A drilling head clamps on a machine's quill. This part fills the space between the quill and the head's collar and passes on the grip.

- Quill: 48 mm diameter, entering from the rear face (datum).
- Collar: bore 55 H7, 35 mm deep, split lengthwise and squeezed by a ring over its first 16 mm.
- It must grip both when squeezed, and hold 20 N m.
- When slack, the head turns to any angle.
- A 4 mm screw end reaches in through the collar, 8 mm from the datum, to a radius of 26 mm. It must keep the part in the collar at every angle.
- Feed thrust goes past it, from the quill's end to the collar.
- Workshop air, some cutting fluid; 120 a year.

The part has to spring open onto the quill, stay on it when slack, and take the collar's squeeze again and again. C45 steel does that with a wall of about 3.5 mm, and blackening is enough against workshop damp. On the quill it measures 54.96 mm outside and 48 mm inside, and it is 35 mm long to fill the collar's bore.

One slit along the full length lets it open and close. It is sawn 0.8 mm wide and stands at 2 mm on the quill. Shut completely, that would take 0.6 mm off the diameter, far more than the fits need.

The screw must hold it endwise but not stop it turning, so a groove runs round the outside instead of a hole. It is 4.6 mm wide, centred 8 mm from the rear face, with its floor at 51.4 mm diameter. The screw's end overlaps the groove's sides by about 1.5 mm and clears the floor by 0.3 mm. That leaves 1.7 mm of wall.

The screw ties the part to the collar, not to the quill. With a plain 48 mm bore, the slack part would let go of the quill too, and the head, up to 6 kg, could drop. So the bore is turned to 47.6 mm. The part is then slit, sprung onto a 48 mm arbor and finished outside there, groove and all, so that it is round on the quill.

The quill opens the slit by 0.4π = 1.26 mm. With 105 mm⁴ of section, that puts 210,000 × 105 × 1.26 / (3π × 25.7³) = 170 N of pull round the wall, and 2π × 170 N = 1.1 kN on the quill. At a friction of 0.1 it holds about 110 N, against the head's 59 N. The steel bends at about 150 MPa, well within its spring. Slack, the head turns on the part, and the part stays where it is on the quill.

Friction is no stop against a knock, so the head must still be propped on a block on the machine's table before the clamp is slackened.

A 1 mm chamfer at the rear mouth guides the quill in and spreads the bore.

CAD program (CadQuery, mm):

```python
"""Quill bush, drawn as it sits on the quill."""

import cadquery as cq

LOCATE = 0.04  # H7/f7 running fit in the collar; comes off the bush's outside
EDGE = 0.5  # edge breaks and lead-ins
MOUTH = 0.3  # lead-in of small holes and shaft ends
RING_H = 16
SLIT = 2  # on the quill; sawn 0.8 wide
COLLAR_BORE = 55
COLLAR_DEPTH = 35
QUILL_D = 48  # the host's quill; the bore is turned to 47.6 and springs open onto it, so that the slack bush stays on
BUSH_GROOVE_D = 51.4
BUSH_GROOVE_W = 4.6


def turned(points):
    """A round piece, from the (diameter, z) corners of its half section."""
    return (
        cq.Workplane("XZ")
        .polyline([(d / 2, z) for d, z in points])
        .close()
        .revolve(360, (0, 0, 0), (0, 1, 0))
    )


def groove(d, floor, z0, z1):
    return [(d, z0), (floor, z0), (floor, z1), (d, z1)]


BUSH_D = COLLAR_BORE - LOCATE
BUSH_OUTSIDE = [
    (BUSH_D - 2 * EDGE, 0),
    (BUSH_D, EDGE),
    (BUSH_D, COLLAR_DEPTH - EDGE),
    (BUSH_D - 2 * EDGE, COLLAR_DEPTH),
]
BUSH_INSIDE = [
    (QUILL_D + 2, 0),
    (QUILL_D, 1),
    (QUILL_D, COLLAR_DEPTH - MOUTH),
    (QUILL_D + 2 * MOUTH, COLLAR_DEPTH),
]
BUSH_GROOVE = (BUSH_GROOVE_D, (RING_H - BUSH_GROOVE_W) / 2, (RING_H + BUSH_GROOVE_W) / 2)

slit = (
    cq.Workplane("XY")
    .box(SLIT, COLLAR_BORE, COLLAR_DEPTH, centered=(True, False, False))
    .translate((0, -COLLAR_BORE, 0))
)

bush = (
    turned([*BUSH_OUTSIDE, *BUSH_INSIDE[::-1]])
    .cut(turned(groove(BUSH_GROOVE_D + 6, *BUSH_GROOVE)))
    .cut(slit)
)

result = bush
```
